The shelf ties a robot's torso sides together and carries its power electronics. Datum: robot's midline, x left, y to the rear; underside z = 0.

- Side plates: faces at x = ±133, M4 clearance holes at y = -15, 20, 55, z = 4.
- Lifting posts on top: M8 screws from below at (±122, 68). The 84 kg robot hangs from both.
- Fuse board on top: M3 at (±44, 12) and (±44, 84).
- Camera mast: M4 at (±20, -4).
- Units on top: M4 at (55, 38), (109, 38), (±58, -12), (±112, -12).
- Units below: M4 at (-120, 4), (-16, 4), (18, 8), (122, 8).
- Stop wiring passes down between x = -87 and -61, at y = 52 to 63.
- The back plate starts at y = 80 but ends below the shelf.

A raised arm pushes or pulls 0.3 kN along x. We make 50 yearly.

All interfaces lie in one plane or in its edges, so I cut the shelf from flat 6061-T6 by laser, then drill and tap it in a jig. No bend is needed.

The edge screws set the thickness: 8 mm leaves 2 mm on either side of an M4 thread. Those threads are 10 mm deep. The plate is 266 mm wide and runs from y = -32 to 88, past the outermost holes.

When the robot hangs, each post pulls 84 x 9.81 / 2 = 412 N, only 11 mm from its side plate, so the shelf hardly bends. The post stands behind the last edge screw, which therefore takes the most: 137 N as its share and 283 N from the offset, 420 N in all, or 48 MPa in shear.

There are two windows, 54 mm long in y. The one on the right passes the stop wiring, and the one under the fuse board saves weight.

CAD program (CadQuery, mm):

```python
"""Torso shelf. Here z counts from the robot's waist joint, so the underside is at z = 300, not 0; x and y are the brief's."""

import cadquery as cq

CLEARANCE = {2: 2.4, 2.5: 2.9, 3: 3.4, 4: 4.5, 5: 5.5, 6: 6.6, 8: 9}  # ISO 273 medium


def grid(us, vs):
    return [(u, v) for u in us for v in vs]


FRAME_IN = 133
SHELF = 300


class FuseBoard:
    """A distribution board: rows of fused outlets down its left and right edges, each row as (amperes, CAN bus)."""
    width = 98
    pitch = 16

    def __init__(self, rows):
        self.rows = rows
        self.height = self.pitch * len(rows) + 34
        self.holes = grid((5 - self.width / 2, self.width / 2 - 5), (5 - self.height / 2, self.height / 2 - 5))


TORSO_FUSES = FuseBoard(((20, "trunk"), (10, "limb"), (10, "limb")))  # waist drive, shoulder pitch, rest of the arm


def shifted(points, by):
    return [(u + by[0], v + by[1]) for u, v in points]


SHELF_BOLTS = grid((-15, 20, 55), (SHELF + 4,))
SHELF_BOARD, CONTACTOR, SPEAKER, UNIT_HOLES = (0, 48), (82, 38), (85, -12), grid((-27, 27), (0,))
RADIO, STOP_RELAY, CHOPPER, WIDE_HOLES = (-85, -12), (-68, 4), (70, 8), grid((-52, 52), (0,))  # the last two hang under the shelf
LIFTING_POSTS = grid((-122, 122), (68,))
MAST_BOLTS = grid((-20, 20), (-4,))


def drill(body, d, points):
    """Plain holes down through the shelf; one at a thread's major diameter is tapped."""
    return body.faces(">Z").workplane(origin=(0, 0, 0)).pushPoints(points).hole(d)


def window(x0, x1, y0, y1, radius):
    return (
        cq.Workplane("XY", origin=((x0 + x1) / 2, (y0 + y1) / 2, SHELF))
        .rect(x1 - x0, y1 - y0)
        .extrude(8)
        .edges("|Z")
        .fillet(radius)
    )


shelf = (
    cq.Workplane("XY", origin=(0, (88 - 32) / 2, SHELF))
    .rect(2 * FRAME_IN, 88 + 32)
    .extrude(8)
)
shelf = drill(shelf, 3, shifted(TORSO_FUSES.holes, SHELF_BOARD))
for holes, units in ((UNIT_HOLES, (CONTACTOR, SPEAKER, RADIO)), (WIDE_HOLES, (STOP_RELAY, CHOPPER))):
    shelf = drill(shelf, 4, [hole for unit in units for hole in shifted(holes, unit)])
shelf = drill(shelf, 4, MAST_BOLTS)
shelf = drill(shelf, CLEARANCE[8], LIFTING_POSTS)
shelf = shelf.cut(window(-36, 36, 20, 74, 9)).cut(window(-102, -54, 20, 74, 9))
for s in (1, -1):
    bolts = cq.Workplane("YZ", origin=(s * FRAME_IN, 0, 0)).pushPoints(SHELF_BOLTS).circle(4 / 2).extrude(-s * 10)
    shelf = shelf.cut(bolts)

result = shelf
```
